- Upright pivot pin for a gripping jaw; it also anchors a hydraulic cylinder. Goes in from above.
- Depths are from the deck's top face.
- Fixed 50 mm bores hold it from 0 to 44 and from 325 to 353.
- Between them turn bronze bushes of 50 mm bore, with wiper lips of 49 mm, and a cylinder eye 40 wide.
- A locking plate, 7.9 thick with a 50.15 hole, lies on the deck and is joined to the pin's top end.
- Worst loads, same direction: 71 kN at depth 163 and 65 kN at depth 280, when both jaws are opened against something solid. Gripping gives 47 and 43 kN.
- The jaw swings 60 degrees round it; the bushes are greased from outside the pin.
- Wet and dirty.
- 300 a year.

Bending decides this pin. The cylinders push the jaws open with their full 60 mm bore, 71 kN at 250 bar, and pull them shut with only 47 kN. Between the fixed bores, 281 mm apart, the two worst loads give an upper reaction of 51 kN and a moment of 51 × 0.119 = 6.1 kNm. On a 49.75 mm pin that is about 505 MPa, and S355 yields at 335 at this thickness. 42CrMo4, quenched and tempered, yields at 650 and also takes an induction-hardened surface for the bushes.

Quenched and tempered bar is sawn to length, its end tapered, then induction hardened and ground. The locking plate is welded to the preheated pin before both are zinc plated: 42CrMo4 welded cold may crack, and zinc spoils the weld and gives off harmful fumes. The 0.25 mm of play lets a long pin pass several bores that are never quite in line.

It reaches 358 mm down, 5 mm past the last bore. The tip tapers by 2.5 mm a side over 4.3 mm, so it finds each bore and spreads the wiper lips instead of cutting them. The top stands 5 mm above the locking plate to give the weld a corner, and that end stays soft.

The model, in build123d:

```python
"""Main pin."""

import math
from collections import namedtuple
from build123d import *

T5 = 4.76
T8 = 7.94
PIN_PLAY = 0.1  # off the pin
LEAD_IN = 1
END_FLOAT = 0.5  # between a thrust face and its neighbour
GREASE_NIPPLE_D = 8  # thread, major diameter
GREASE_NIPPLE_DEEP = 5.5  # length of the thread
GREASE_NIPPLE_PITCH = 1
MAIN_PIN, EYE_PIN, FEED_PIN = 50, 30, 16
Flag = namedtuple("Flag", "head reach tail thick screw")
FLAG = {MAIN_PIN: Flag(34, 58, 18, T8, 12), EYE_PIN: Flag(24, 48, 15, T8, 10), FEED_PIN: Flag(13.5, 32, 12, T5, 8)}
PIN_PROUD = 5  # for the weld round a pin's end
GREASE_WAY = 4
EYE_BOSS_L = 24
EYE_W = 40
EYE_GAP = EYE_W + 2 * END_FLOAT
FORK_W = EYE_GAP + 2 * EYE_BOSS_L
SEAL_ANGLE = 30
LOW = (Align.CENTER, Align.CENTER, Align.MIN)


def tan(angle):
    return math.tan(math.radians(angle))


def half_section(*points):
    """Half of a turned piece's section, from (diameter, z)."""
    return Plane.XZ * Face(Wire.make_polygon([(d / 2, z) for d, z in points]))


Pin = namedtuple("Pin", "d length greased lead edge play", defaults=(0, LEAD_IN, LEAD_IN, PIN_PLAY))
PINS = {
    "Main pin": Pin(MAIN_PIN, 358, lead=2.5, edge=0.3, play=0.25),  # its long taper finds the bores and spreads the wipers
    "Tilt pin": Pin(MAIN_PIN, 400, 46, lead=2.5, edge=0.3, play=0.15),
    "Arm pin": Pin(EYE_PIN, 143),
    "Eye pin": Pin(EYE_PIN, FORK_W, 44),
    "Link pin": Pin(EYE_PIN, 120),
    "Feed pin": Pin(FEED_PIN, 46),
}
GREASE_BORE, NIPPLE_TAP = GREASE_NIPPLE_D - GREASE_NIPPLE_PITCH, GREASE_NIPPLE_DEEP + 2


def pin_outline(pin):
    """(diameter, z), with z = 0 at the deck's top face, under the locking plate (the flag); depths are negative."""
    d, top, taper = pin.d - pin.play, FLAG[pin.d].thick + PIN_PROUD, max(3, pin.lead / tan(SEAL_ANGLE))
    return [(d - 2 * pin.lead, -pin.length), (d, taper - pin.length), (d, top - pin.edge), (d - 2 * pin.edge, top)]


pin = PINS["Main pin"]

d, top = pin.d - pin.play, FLAG[pin.d].thick + PIN_PROUD
with BuildPart() as part:
    revolve(half_section((0, -pin.length), *pin_outline(pin), (0, top)), Axis.Z)
    if pin.greased:
        with Locations((0, 0, top)):
            Hole(GREASE_NIPPLE_D / 2, NIPPLE_TAP)
            Hole(GREASE_BORE / 2, top + pin.greased + GREASE_WAY)
        with Locations((0, 0, -pin.greased)):
            Cylinder(GREASE_WAY / 2, d, rotation=(0, 90, 0), align=LOW, mode=Mode.SUBTRACT)

result = part.part
```
